Each rotor of a farm drone has an outrunner motor. Its shaft ties the rotating bell to two ball bearings and centres the propeller.

Heights are from the lower face of the lower bearing's inner ring:
- Bearings 6901, 12 mm bore, at 0 to 6 and 20 to 26, with a loose spacer between them.
- The aluminium bell, bored 12 mm, from 26 to 41. It must sit fast and true on the shaft.
- The propeller hub lies on the bell from 41 to 47, with a boss in its middle up to 56.7, and has a 16 mm bore right through to be centred by the shaft.
- A retaining disc, 3 mm thick with an M5 × 12 screw, clamps the inner rings from below.
- Thrust is 140 N upward at up to 4,000 rpm. Torque goes straight from bell to hub.
- The air is full of chemical spray. We need 400 a year.

With no torque to carry, strength hardly matters: 140 N on the section round the M5 hole is 140 / 93 mm² = 1.5 MPa. The retaining screw pulls harder: tightened to 3 N m, it clamps with about 3 N m / (0.2 × 5 mm) = 3 kN, which is 32 MPa on the same section. The steel yields at some 200 MPa. Fit and running true decide the shape, and the bearings fix the diameter.

I turn it from 303 stainless, which cuts well and stands the spray. The seats keep some stock and are then ground in one holding, so bearings, bell and hub share an axis.

The lower part has to slide through the bearings. Their bore is 11.992 to 12.000 mm, so a shaft of 12.00 mm could be 0.008 mm too tight. I draw it at 11.987 mm, to be ground to between 11.984 and 11.990 mm, which leaves 0.002 to 0.016 mm of play; the clamped inner rings can't creep. From 26 up it is 12.03 mm and presses into the bell. A head of 15.94 mm, 3 mm high, lies on the bell and centres the hub in its 16 mm bore. It also carries the bell's pull if the press fit slips.

The lower end stops 0.3 mm inside the bearing. The retaining disc therefore bears on the inner ring and not on the shaft. The tapped hole is 12 mm deep, more than the screw reaches.

The part in OpenSCAD (millimetres):

```openscad
// Motor shaft. Here z = 0 is the top of the motor's mounting plate, 1 mm below the lower bearing's inner ring: take 1 off each z for the brief's heights.

$fn = 96;

SHAFT_PRESS = 0.03;
SHAFT_PLAY = 0.013;  // under the bearings' nominal bore; ground to between 11.984 and 11.990, the shaft slides through them
BEARING_BORE = 12;
BEARING_W = 6;
BEARING_GAP = 14;
PRELOAD_SPRING = [23.5, 19, 1];  // a wave spring under the lower outer ring takes up the stack's tolerance, and presses the way the thrust pulls
BELL_TOP = 42;
HEAD_D = 16;
HEAD_H = 3;
SHAFT_END = 1.3;
SHAFT_THREAD = 12;
STACK_Z = PRELOAD_SPRING[2];
STACK_H = STACK_Z + 2 * BEARING_W + BEARING_GAP;
SEAT_D = BEARING_BORE - SHAFT_PLAY;
SHAFT_OUTSIDE = [
    [SEAT_D / 2 - 0.5, SHAFT_END],
    [SEAT_D / 2, SHAFT_END + 0.5],
    [SEAT_D / 2, STACK_H],
    [(BEARING_BORE + SHAFT_PRESS) / 2, STACK_H],
    [(BEARING_BORE + SHAFT_PRESS) / 2, BELL_TOP],
    [(HEAD_D - 0.06) / 2, BELL_TOP],
    [(HEAD_D - 0.06) / 2, BELL_TOP + HEAD_H - 0.5],
    [HEAD_D / 2 - 0.5, BELL_TOP + HEAD_H]
];
eps = 0.01;

// The solid that the outside makes when it is revolved about z; it reaches the axis.
module revolved(outside) {
    rotate_extrude()
        polygon(concat(outside, [[0, outside[len(outside) - 1][1]], [0, outside[0][1]]]));
}

difference() {
    revolved(SHAFT_OUTSIDE);
    translate([0, 0, SHAFT_END - eps])
        cylinder(r = 5 / 2, h = SHAFT_THREAD + eps);
}
```
